- Wall between a driverless pallet truck's drive compartment and battery bay; joins rear frame and legs.
- Datum: floor (z), centre line (y, left positive). Body 1160 wide; roof top z 1408, edges bevelled 40.
- In front: leg channels 160 high, centred at z 150, backs at y ±500; over them the battery bay's side walls, 4 mm, flush with the body, z 248 to 921. Behind: a 20 mm deck from z 190, and 10 mm side plates in line with the bay's walls, whole from z 185 to 1320.
- The drive wheel pushes up with 13 kN, 245 mm behind.
- A cylinder, 68 wide, 34 below and 60 above its axis, passes at y 222, z 135, up to 12 lower in assembly.
- Lines need 92 x 80 at (118, 152), framed by M5 at 110 x 50, and 80 x 40 at (0, 883). Tubes 15 square pass at (±453, 62.5).
- It carries two panels (M8, 440 x 560, about (±290, 1020)), a valve block (M8, 50 x 90, about (215, 600)) and a sensor (M5, y 310, z 132 and 208).
- 120 a year.

Everything meets at this wall, so I make it one flat plate and let the laser place every opening and thread from the same zero. It is 10 mm S355, welded to its neighbours and painted with them.

The wheel's 13 kN x 245 mm is 3.2 kNm. Over the channels' depth of 160 mm that would be 20 kN of push and pull, or 10 kN a leg, square to the plate. Nothing backs the lower flange, 121 mm under the deck's middle: 1.2 kNm would bend a strip 140 wide at 520 N/mm², past the 355 of S355. So the moment must go through the bay's side walls into the side plates behind. There 1.6 kNm a side on a wall 4 x 673 is 5 N/mm², and those walls are welded to this plate over their full height.

Ten millimetres also gives an M8 thread eight turns, so panels and valve block need no nuts behind.

The sensor's upper M5 thread, at z 208, comes out against the deck's end and reaches 0.5 mm over the deck's top, where a weld would run into it. So the weld drawing leaves out 20 mm of that weld, from y 300 to 320, which keeps it 7.5 mm clear of the thread on both sides. The thread is cut in the flat plate, before the deck is welded on, because the deck would stop the tap. It stops the screw too, which may go no more than 10 mm into the plate.

The cylinder's opening is a slot 80 wide and 110 high. It leaves 6 mm beside the 68 mm head. Lowered by 12, the cylinder's highest point is 48 above the slot's middle, and the slot ends at 55.

The plate begins at z 62, so the two square tubes pass through notches that are open below. The top corners are cut at 45° to follow the roof. Edges that a hand meets are broken 0.3.

The model, in FreeCAD:

```python
"""Bulkhead."""

import FreeCAD as App
import Part
from FreeCAD import Vector

BODY_Y = 580  # half the width of frame and legs
FRAME_Z = 62
BULK_T = 10
BULK_TOP = 1408
BULK_BEVEL = 40
ENTRY_Y = 118
ENTRY_Z = 152
ENTRY_WINDOW = (92, 80)
ENTRY_BOLTS = (110, 50)
CHANNEL = (160, 60, 18)  # depth, flange, wall of the leg channels
AXLE_Z = 150
LEG_Y = 500
CONDUIT = (15, 2, 3)
CONDUIT_Y = 453
CONDUIT_Z = AXLE_Z - CHANNEL[0] / 2 - CONDUIT[0] / 2
MAST_Y = LEG_Y - 90
MAST_Z = AXLE_Z - CHANNEL[0] / 2
PAN_T = 20
PAN_TOP = MAST_Z + PAN_T
LUG_H = 45
RAM_Y = 222
RAM_Z = PAN_TOP + LUG_H
MANIFOLD_Y = 215
MANIFOLD_Z = 600
MANIFOLD_BOLTS = (50, 90)
PANEL_Y = 290
PANEL_Z = 1020
PANEL_BOLTS = (440, 560)
BATTERY_WAY_Z, BATTERY_WAY = 883, (80, 40)
REACH_WIRE = (MAST_Y - 15, 170)
EDGE_BREAK = 0.3
FORE = Vector(1, 0, 0)
SIDES = (1, -1)  # left, right


def grid(width, height):
    return [(u * width / 2, v * height / 2) for u in (-1, 1) for v in (-1, 1)]


def holes(d, depth, points):
    return [Part.makeCylinder(d / 2, depth, Vector(0, y, z), FORE) for y, z in points]


def around(centre, points):
    return [(centre[0] + x, centre[1] + y) for x, y in points]


def block(y, z, width, height):
    """A block through the sheet, centred on y and z."""
    return Part.makeBox(BULK_T, width, height, Vector(0, y - width / 2, z - height / 2))


def slot(y, z, length, width, rotation=0):
    """A round-ended slot through the sheet, along y before its rotation."""
    r = width / 2
    h = length / 2 - r
    wire = Part.Wire([
        Part.Arc(Vector(0, h, -r), Vector(0, h + r, 0), Vector(0, h, r)).toShape(),
        Part.LineSegment(Vector(0, h, r), Vector(0, -h, r)).toShape(),
        Part.Arc(Vector(0, -h, r), Vector(0, -h - r, 0), Vector(0, -h, -r)).toShape(),
        Part.LineSegment(Vector(0, -h, -r), Vector(0, h, -r)).toShape(),
    ])
    shape = Part.Face(wire).extrude(FORE * BULK_T)
    shape.rotate(Vector(0, 0, 0), FORE, rotation)
    shape.translate(Vector(0, y, z))
    return shape


WIRE_FEET = [(-85, -38), (-85, 38)]

bevel = BULK_BEVEL + 1
outline = Part.makePolygon([Vector(0, y, z) for y, z in [
    (-BODY_Y, FRAME_Z),
    (BODY_Y, FRAME_Z),
    (BODY_Y, BULK_TOP - bevel),
    (BODY_Y - bevel, BULK_TOP),
    (-BODY_Y + bevel, BULK_TOP),
    (-BODY_Y, BULK_TOP - bevel),
    (-BODY_Y, FRAME_Z),
]])
part = Part.Face(outline).extrude(FORE * BULK_T)

entry = block(ENTRY_Y, ENTRY_Z, *ENTRY_WINDOW)
entry = entry.makeFillet(10, [e for e in entry.Edges if abs(e.CenterOfMass.x - BULK_T / 2) < 0.01])

cuts = [slot(RAM_Y, RAM_Z, 110, 80, rotation=90), entry, slot(0, BATTERY_WAY_Z, *BATTERY_WAY)]
cuts += [block(s * CONDUIT_Y, CONDUIT_Z, CONDUIT[0] + 2, CONDUIT[0] + 2) for s in SIDES]
cuts += holes(8, BULK_T, [(s * PANEL_Y + y, PANEL_Z + z) for s in SIDES for y, z in grid(*PANEL_BOLTS)])
cuts += holes(8, BULK_T, around((MANIFOLD_Y, MANIFOLD_Z), grid(*MANIFOLD_BOLTS)))
# The sensor's thread at z 208 is cut before the deck is welded on behind it; the weld on the deck's top leaves out y 300 to 320
cuts += holes(5, BULK_T, around(REACH_WIRE, WIRE_FEET) + around((ENTRY_Y, ENTRY_Z), grid(*ENTRY_BOLTS)))
part = part.cut(cuts).removeSplitter()

# Chamfer the cut edges on both faces of the sheet
part = part.makeChamfer(EDGE_BREAK, [e for e in part.Edges if abs(e.CenterOfMass.x - BULK_T / 2) > 1])

result = part
Part.show(result)
```
